- Carries 14 A continuously from a clamped wire, to 2.5 mm², down to a circuit board, where it is soldered.
- Datum: axis of the M3 clamp screw; z = 0 on the plastic deck that the contact lies on; y toward the wire.
- A square clamp washer, 6.8 mm, presses the wire from above; a nut pulls from below.
- Barriers 7.3 mm apart stand on both sides. Neighbouring contacts are at 8.5 mm pitch and need 4 mm between them below z = -3.7.
- The way down passes behind the deck, between y -6.1 and y -3.8.
- Board: top at z -8.1, 1.6 mm thick, with 7 mm free below it. Its hole is drilled to suit.
- Quantity: 120,000 a year.

At 120,000 a year a progressive die is the obvious tool, so the contact is one bent strip. Brass C260 conducts well, bends cleanly and takes tin for soldering.

The strip is 1 mm thick and 6.8 mm wide, as wide as the clamp washer, with 0.25 mm to each barrier. Beside the 3.2 mm screw hole 3.6 mm² of brass remains. The inside bend radius is 1 mm, and the bend starts 2.2 mm from the hole's edge, so the hole stays round.

The leg narrows to 4 mm from 3 mm below the deck, which leaves 4.5 mm to the next one. Its last part is a pin of 2 × 1 mm. At 14 A that is 7 A/mm², but over only 3.5 mm of length, so it loses about 0.02 W. The pin passes the board by 1.6 mm for a full solder joint.

The model, in OpenSCAD:

```openscad
// Terminal contact.

$fn = 96;

DECK_Z = 8.1;
SCREW_HOLE = 3.2;
STRIP_T = 1;
CONTACT_W = 6.8;
CONTACT_END = 3.5;
LEG_Y = -5.3;
BEND_R = 1;
PIN_L = 3.2;
LEG_STEPS = [[3, 4], [DECK_Z - 0.3, 2]];  // depth under the deck, and width from there on: 4.5 of creepage between legs

eps = 0.01;
inner = LEG_Y + STRIP_T / 2;

// Points on the bend, from angle a0 to a1
function bend(r, a0, a1) = [
    for (i = [0 : $fn / 4])
        let (a = a0 + (a1 - a0) * i / ($fn / 4))
        [inner + BEND_R + r * cos(a), -BEND_R + r * sin(a)]
];

module side() {
    polygon(concat(
        [[CONTACT_END, 0], [CONTACT_END, STRIP_T]],
        bend(BEND_R + STRIP_T, 90, 180),
        [[inner - STRIP_T, -DECK_Z - PIN_L], [inner, -DECK_Z - PIN_L]],
        bend(BEND_R, 180, 90)
    ));
}

module contact() {
    difference() {
        rotate([90, 0, 90])
            linear_extrude(CONTACT_W, center = true)
                side();

        for (step = LEG_STEPS, x = [-1, 1])
            translate([x * (CONTACT_W + step[1]) / 2, LEG_Y, -step[0] - (DECK_Z + PIN_L) / 2])
                cube([CONTACT_W, 2 * STRIP_T, DECK_Z + PIN_L], center = true);

        translate([0, 0, -eps])
            cylinder(d = SCREW_HOLE, h = STRIP_T + 2 * eps);
    }
}

contact();
```
